Four bearings carry the shoulder and elbow of a robot's arm, two to each joint, so 120 are needed a year. Each sits in a welded steel boss with a bore 32 mm wide and 17 mm long, and runs on a steel pin of 24.94 mm; measured from the boss's outer face, which is 48 mm across, the face of the next link stands 2.5 mm away and needs 0.5 mm of play. The joint swings at a few degrees a second, in rain and dust, with up to 7.5 kN across each bearing, and the two bosses of a joint may be slightly out of line after welding.

Slow swinging under load suits a plain bush of phosphor bronze, turned from bar. The shank fills the boss's 17 mm. A flange 2 mm thick and 41 mm across takes the side thrust and leaves the 0.5 mm of play.

The bore runs through shank and flange. Less its chamfers it bears on 18 mm: 7,500/(25×18) = 17 MPa. Phosphor bronze carries that in slow swinging, but only when greased, so bore and flange are greased at assembly and again at each service, with the pin drawn.

The shank is 32.08 mm, a press fit of 0.08 mm, with a chamfer to start it. Pressing closes the bore, and the bosses may be out of line. So the bore is turned with stock left in it, and each pair is reamed through in one pass to 25 mm after pressing.

The part in FreeCAD (millimetres):

```python
"""Arm bush, with its bore drawn as reamed after pressing; it is turned smaller."""

import FreeCAD as App
import Part
from FreeCAD import Vector

PRESS_STRAIN = 0.0024
BUSH_FLANGE = 2
ARM_PIN = 25
BOSS_BORE = 32
BOSS_LENGTH = 17


def pressed(d):
    return round(d * (1 + PRESS_STRAIN), 2)


def half_section(steps):
    """The face of a turned piece, through corners (diameter, z) or (diameter, z, chamfer)."""
    corners = [Vector(s[0] / 2, 0, s[1]) for s in steps]
    points = []
    for k, (step, here) in enumerate(zip(steps, corners)):
        neighbours = corners[k - 1], corners[(k + 1) % len(corners)]
        points += [here + (n - here).normalize() * step[2] for n in neighbours] if len(step) == 3 else [here]
    return Part.Face(Part.makePolygon(points + points[:1]))


bore = ARM_PIN
seat = BOSS_BORE
flange = 41
length = BOSS_LENGTH

section = half_section([(bore, -length, 0.5), (pressed(seat), -length, 0.5), (pressed(seat), 0), (flange, 0),
                        (flange, BUSH_FLANGE, 0.3), (bore, BUSH_FLANGE, 0.5)])

result = section.revolve(Vector(0, 0, 0), Vector(0, 0, 1), 360)
Part.show(result)
```
